This panel closes the front end of a mobile robot's base near the floor, both corners included. Heights are from the floor; y = 0 is the front face of the posts, running back; x = 0 is the middle.

- Posts, tapped M4: at x ±124, height 82; on the sides (faces at x ±288.5) at y = 147.5, height 43.5.
- Ledge above: underside at 174, 580 mm wide, corner radius 60, standing 1.5 mm in front of the posts.
- Side panels begin at y = 159.
- Charging plate: keep x ±90 open from 46 to 135.
- Corner lights show from 145 to 161 round each corner, ending 105 mm from it along both flats; their ends hook down to 139.
- A bumper is stuck on from 26 to 48, with a 10 mm notch over each side screw for the key; its lead enters at x = 150, height 43.5.

Trolleys push with 300 N. It must come off alone. Keep 25 mm above the floor. 150 a year.

One U-shaped sheet covers the end and both corners, so no seam falls on a corner, where trolleys catch. It is 1.5 mm DC01, which lies flush with the ledge. At 150 a year a press tool isn't worth having: the blank is laser cut with all its openings, and the two 60 mm corners are rolled. Then it is coated.

The skirt runs from 27 to 174 mm. Its legs stop 1 mm short of the side panels, so it pulls straight off forward once the leads of its lights and bumper are free. Four M4 screws hold it: two near mid-height on the face, two low on the legs, 10.5 mm from their ends. Their 4.5 mm holes allow for the rolling and the welded posts.

The charging window is 180 x 89 mm, with its upper corners rounded to 10 mm. The bumper's lead has a 7 mm hole.

The light windows cross the rolled corners and leave only 13 mm of sheet above them. That strip is the weak place in handling, until the lights are bonded in behind it.

CAD program (CadQuery, mm):

```python
"""Front skirt. z is the height from the floor; y = 0 is the robot's middle, 418.5 mm behind the posts' front face."""

import cadquery as cq

CLEAR = {3: 3.4, 4: 4.5, 5: 5.5, 6: 6.6, 8: 9}
HALF_W, HALF_L, CORNER, SKIN, SEAM_GAP = 290, 420, 60, 1.5, 0.5
SKIRT_Z = (27, 174)
SKIRT_SPLIT = 260
SKIRT_END_SCREW = (124, 82)
SKIRT_LEG_SCREW, BUMPER_LEAD = (271, 43.5), (150, 43.5)  # behind the bumper
LIGHT_RUN, LIGHT_Z = 105, (139, 145, 161)
CHARGE_W = 180
CHARGE_Z = (46, 135)

FRONT = cq.Workplane("XZ", origin=(0, -HALF_L, 0))  # x and z as in the product
SIDE = cq.Workplane("YZ")


def plan(inset):
    """The robot's front end as a solid block, that far inside the skin."""
    length = HALF_L - inset - SKIRT_SPLIT - SEAM_GAP
    return (
        cq.Workplane("XY", origin=(0, inset - HALF_L, SKIRT_Z[0]))
        .box(2 * (HALF_W - inset), length, SKIRT_Z[1] - SKIRT_Z[0], centered=(True, False, False))
        .edges("|Z and <Y")
        .fillet(CORNER - inset)
    )


def light_wing(corner, way):
    """The hooked end of a corner light, on the flat beside the corner."""
    low, mid, top = LIGHT_Z
    return [
        (corner + way * run, z)
        for run, z in (
            (CORNER, top),
            (LIGHT_RUN, top),
            (LIGHT_RUN - 11, low),
            (LIGHT_RUN - 27, low),
            (LIGHT_RUN - 32, mid),
            (CORNER, mid),
        )
    ]


def skirt_end():
    end = plan(0).cut(plan(SKIN))

    x, z = SKIRT_END_SCREW
    end = end.cut(FRONT.pushPoints([(-x, z), (x, z)]).circle(CLEAR[4] / 2).extrude(-SKIN))
    end = end.cut(FRONT.pushPoints([BUMPER_LEAD]).circle(7 / 2).extrude(-SKIN))

    # each of these goes through both sides
    y, z = SKIRT_LEG_SCREW
    end = end.cut(SIDE.center(-y, z).circle(CLEAR[4] / 2).extrude(HALF_W + SKIN, both=True))
    end = end.cut(SIDE.polyline(light_wing(-HALF_L, 1)).close().extrude(HALF_W + SKIN, both=True))

    low, mid, top = LIGHT_Z
    for side in (-1, 1):
        end = end.cut(FRONT.polyline(light_wing(side * HALF_W, -side)).close().extrude(2 * SKIN, both=True))
        end = end.cut(
            cq.Workplane("XY")
            .box(CORNER, CORNER, top - mid)
            .translate((side * (HALF_W - CORNER / 2), CORNER / 2 - HALF_L, (mid + top) / 2))
        )
    return end


window = (
    FRONT.center(0, sum(CHARGE_Z) / 2)
    .rect(CHARGE_W, CHARGE_Z[1] - CHARGE_Z[0])
    .extrude(-SKIN)
    .edges("|Y and >Z")
    .fillet(10)
)

result = skirt_end().cut(window)
```
